The axle carries one wheel of a 0.4 kg balancing robot and takes its drive from a gear. All positions run outward from the gear case's inner face.

- Two plain plastic bushes, bore 6 mm: the inner from 4.4 to 8.4 mm, the outer from 17 to 21 mm. Their flanges face each other.
- An acetal gear, bore 8 mm, from 12 to 16 mm. Its pinion covers 11 to 17 mm, and the gear must stay within that.
- A nylon wheel hub, bore 4.5 mm, from 23 to 32 mm, with the tyre's middle at 31 mm. A 6 mm washer keeps it on from outside.

Torque reaches 0.158 N m, reversing all the time, at up to 223 rpm. A knock puts 30 N across the wheel. The technician has hand tools only. Quantity: 40 a year.

Bushes, gear and hub are all plastic, so I let the steel do the locating. It is turned from stainless 303, 27.2 mm long, in five steps.

A 10 mm collar and the gear seat lie between the two bush flanges with 0.4 mm free at each end. That locates the axle both ways without rings, and the gear stays inside its pinion's width. The journals are 5.97 mm.

Gear and hub seats carry straight knurls 0.08 mm over their bores, 8.08 and 4.58 mm, each ending at a shoulder. At the hub, 0.158 N m is 70 N round the seat, or 0.55 MPa of shear in the nylon. The seat ends level with the hub's bore, so the washer bears on steel and does not squeeze the plastic.

The end is tapped M2.5, 7 mm deep. In a knock square to the axle the wheel seat sees 30 x 8 = 240 N mm, about 25 MPa. In one from the side, at the tread of the 84 mm tyre, it sees 30 x 42 = 1260 N mm, about 134 MPa; 303 yields above 200 MPa, so it holds.

The part in CadQuery (millimetres):

```python
"""Axle. Gear and rim are pressed on straight knurls, each against a shoulder; the collar and the gear seat locate it between the bushes.
z = 0 is the axle's inner end, 4.8 mm outward from the gear case's inner face."""

import math
import cadquery as cq

TRACK = 124
WHEEL_HUB_IN = 8
WHEEL_BORE = 4.5  # reamed right through
WHEEL_BORE_END = 1  # where the washer lies on the axle's end
MOTOR_SHAFT_L = 10
EDGE = 0.3  # lead-in of bores and shaft ends
KNURL_PRESS = 0.08  # of plastics on a straight knurl
END_PLAY = 0.4  # at each bush
MOTOR_SEAT_Z = 7
PINION_FACE = 6
PINION_Z = MOTOR_SEAT_Z + MOTOR_SHAFT_L - PINION_FACE  # flush with the shaft's end
OUTPUT_BORE = 8
OUTPUT_FACE = 4
OUTPUT_Z = PINION_Z + (PINION_FACE - OUTPUT_FACE) / 2
FLANGED_BUSH_BORE = 6  # shaft diameter
FLANGED_BUSH_L = 4  # length in all, flange included
FLANGED_BUSH_T = 1  # flange thickness
BUSH_L = FLANGED_BUSH_L - FLANGED_BUSH_T  # under its flange
INNER_BUSH_Z = 7.4  # the face under its flange
AXLE_D = FLANGED_BUSH_BORE - 0.03
COLLAR_D = 10
AXLE_THREAD = (2.5, 2.05, 7, 8.5)  # M2.5: size, tap drill, thread depth, hole depth
CASE_Y = 31  # inner face
CASE_DEPTH = 18
WHEEL_Z = TRACK / 2 - CASE_Y
AXLE_Z = INNER_BUSH_Z - BUSH_L + END_PLAY
AXLE_STEPS = [(AXLE_D, INNER_BUSH_Z + FLANGED_BUSH_T + END_PLAY), (COLLAR_D, OUTPUT_Z), (OUTPUT_BORE + KNURL_PRESS, CASE_DEPTH - FLANGED_BUSH_T - END_PLAY),
              (AXLE_D, WHEEL_Z - WHEEL_HUB_IN), (WHEEL_BORE + KNURL_PRESS, WHEEL_Z + WHEEL_BORE_END)]
STEP_CHAMFERS = [0, 0, EDGE, EDGE / 2, EDGE]  # at each step's outer end
AXLE_L = AXLE_STEPS[-1][1] - AXLE_Z


def drill_point(d):
    return d / 2 / math.tan(math.radians(59))


def tapped_hole(size, core, thread_depth, depth):
    """A blind tapped hole from z = 0 down, with its drill's point."""
    return (
        cq.Workplane("XZ")
        .polyline([(0, 0), (0, -depth - drill_point(core)), (core / 2, -depth), (core / 2, -thread_depth), (size / 2, -thread_depth), (size / 2, 0)])
        .close()
        .revolve(360, (0, 0, 0), (0, 1, 0))
    )


axle = cq.Workplane("XY")
foot = AXLE_Z
for (diameter, top), edge in zip(AXLE_STEPS, STEP_CHAMFERS):
    step = cq.Workplane("XY", origin=(0, 0, foot - AXLE_Z)).circle(diameter / 2).extrude(top - foot)
    if edge:
        step = step.edges(">Z").chamfer(edge)
    axle = axle.union(step)
    foot = top
axle = axle.edges("<Z").chamfer(EDGE)
axle = axle.cut(tapped_hole(*AXLE_THREAD).translate((0, 0, AXLE_L)))

result = axle
```
